Between a motor's rear bracket and its encoder cover sits the piece that carries the encoder board true to the shaft. With the bracket's rear face as datum and distances rearwards, it centres in a 28 mm bore and is held at two M3 threads ±29 mm sideways; it carries a 62 mm board whose front face lies at 16 mm, on three M3 screws on a 52 mm circle, the first one at the top; and it locates a cover of 74 mm bore, whose four M3 screws pass at (±37.3, ±31.6) mm. A 10 mm shaft end turns through the middle and carries a 16 mm hub from 5.5 mm on and a 32 mm disc at 12.5 to 13.5 mm; both joints must keep water out (IP67), the outline stays within 90 mm square, the load is only the board's weight under vibration, and 12,000 are made a year.

The board has to follow the shaft's axis, so the base has turned spigots on both sides: 27.96 mm into the bracket and 73.8 mm into the cover. Plate, spigots and board posts come as one A380 die casting, which saves three loose spacers a motor.

The plate is 4.5 mm thick. O-ring grooves 1.15 mm deep lie opposite each other in its two faces and leave 2.2 mm between them. They run inside the cover screws, so those holes need no seal.

Three tapered posts rise 11.5 mm from the back to the board's plane. Their ends are machined, because they set the distance from sensor to disc. The bore of 11 mm clears the shaft end by 0.5 mm all round, and the middle is dished from behind, in front of the hub.

The model, in CadQuery:

```python
"""Encoder base.

z = 0 is the bracket's rear face and z points forward, into the motor, so the brief's rearward distances are negative here; y is up.
A name that ends in _AT is a station on the shaft's line, measured from the motor's mounting face.
"""

import math
import cadquery as cq

FLANGE = 90
ENCODER_AT = -197.5
COVER_AT = -202
STOCK = 0.5  # on machined faces
CORE_DRAFT = 2
EDGE = 0.4  # lead-in of bores and spigots
SPIGOT_PLAY, COVER_PLAY = 0.04, 0.2
THREADS = {2.5: (0.45, 2.9), 3: (0.5, 3.4), 4: (0.7, 4.5)}
RUN_OUT = 3  # pitches drilled past the thread
POINT = 140  # of the drills
GROOVE_W = 2
GROOVE_H = 1.15
ENCODER_RING = 74  # the cover's bore; the spigot and the inner edge of both grooves are COVER_PLAY smaller
SPIGOT_H = 2.5
BOSS_D = 7  # round an M3 thread
REAR_PILOT = 28
BASE_T = ENCODER_AT - COVER_AT
ENCODER_SIZE, ENCODER_FLAT = 89.4, 28.3
COVER_SCREW = (37.3, 31.6)
BASE_SCREW_X, BASE_BORE = 29, 11
POST_PCD, POST_TAP = 52, 7.5
BOARD_AT = -213.5


def slope(degrees):
    return math.tan(math.radians(degrees))


def polar(radius, degrees):
    return radius * math.cos(math.radians(degrees)), radius * math.sin(math.radians(degrees))


def circle_of(pcd, count, first):
    return [polar(pcd / 2, first + 360 / count * k) for k in range(count)]


def corners_of(width, height):
    return [(x * width / 2, y * height / 2) for x, y in ((1, 1), (-1, 1), (-1, -1), (1, -1))]


COVER_SCREWS = corners_of(2 * COVER_SCREW[0], 2 * COVER_SCREW[1])
BASE_SCREWS = [(BASE_SCREW_X, 0), (-BASE_SCREW_X, 0)]
POSTS = circle_of(POST_PCD, 3, 90)


def turned(points):
    """Something round, from its half section (radius, z)."""
    return cq.Workplane("XZ").polyline(points).close().revolve(360, (0, 0, 0), (0, 1, 0))


def tapped(size, depth):
    """A blind tapped hole that goes up from z = 0."""
    core, bottom = (size - THREADS[size][0]) / 2, depth + RUN_OUT * THREADS[size][0]
    return turned([(0, -1), (size / 2, -1), (size / 2, depth), (core, depth), (core, bottom), (0, bottom + core / slope(POINT / 2))])


def ring_groove(inner, z, into):
    """An O-ring's groove in a face at z; into: the way that it is sunk."""
    return turned([(inner / 2, z), (inner / 2 + GROOVE_W, z), (inner / 2 + GROOVE_W, z + into * GROOVE_H), (inner / 2, z + into * GROOVE_H)])


def octagon(size, flat):
    s = size / 2
    return [(s, -flat), (s, flat), (flat, s), (-flat, s), (-s, flat), (-s, -flat), (-flat, -s), (flat, -s)]


def at_posts(shape, z):
    return (
        cq.Workplane("XY", origin=(0, 0, z))
        .pushPoints(POSTS)
        .eachpoint(lambda loc: shape.moved(loc), useLocalCoordinates=True)
    )


POST_END = BOARD_AT - ENCODER_AT


def encoder_base_casting():
    back, rim, nose = -BASE_T - STOCK, ENCODER_RING / 2, REAR_PILOT / 2 + STOCK
    # the plate narrows towards the rear
    casting = (
        cq.Workplane("XY")
        .polyline(octagon(ENCODER_SIZE, ENCODER_FLAT))
        .close()
        .extrude(STOCK - back, taper=CORE_DRAFT)
        .rotate((0, 0, 0), (1, 0, 0), 180)
        .translate((0, 0, STOCK))
    )
    # spigots, and the posts for the board
    post = cq.Solid.makeCone(BOSS_D / 2 - 0.3, BOSS_D / 2 + 0.3, -BASE_T - POST_END + STOCK)
    return (
        casting
        .union(turned([(0, 0), (nose + 0.1, 0), (nose, SPIGOT_H), (0, SPIGOT_H)]))
        .union(turned([(0, 0), (rim + STOCK + 0.2, 0), (rim + STOCK, -BASE_T - SPIGOT_H), (0, -BASE_T - SPIGOT_H)]))
        .cut(turned([(0, SPIGOT_H), (BASE_BORE / 2, SPIGOT_H), (BASE_BORE / 2 + 0.2, -1), (nose - 4, -1), (nose - 3, -BASE_T),
                     (rim - 2.5, -BASE_T), (rim - 2.2, -BASE_T - SPIGOT_H), (0, -BASE_T - SPIGOT_H)]))
        .union(at_posts(post, POST_END - STOCK))
    )


nose, rim, tip = (REAR_PILOT - SPIGOT_PLAY) / 2, (ENCODER_RING - COVER_PLAY) / 2, -BASE_T - SPIGOT_H
base = (
    encoder_base_casting()
    .cut(turned([(FLANGE, 0), (nose, 0), (nose, SPIGOT_H - EDGE), (nose - EDGE, SPIGOT_H), (FLANGE, SPIGOT_H)]))
    .cut(turned([(FLANGE, -BASE_T), (rim, -BASE_T), (rim, tip + EDGE), (rim - EDGE, tip), (FLANGE, tip)]))
    .cut(cq.Workplane("XY", origin=(0, 0, POST_END)).circle(FLANGE).extrude(-2 * STOCK))
    .cut(ring_groove(2 * rim, 0, -1))
    .cut(ring_groove(2 * rim, -BASE_T, 1))
    .cut(cq.Workplane("XY").pushPoints(COVER_SCREWS + BASE_SCREWS).circle(THREADS[3][1] / 2).extrude(2 * BASE_T, both=True))
    .cut(at_posts(tapped(3, POST_TAP).val(), POST_END))
)

result = base
```
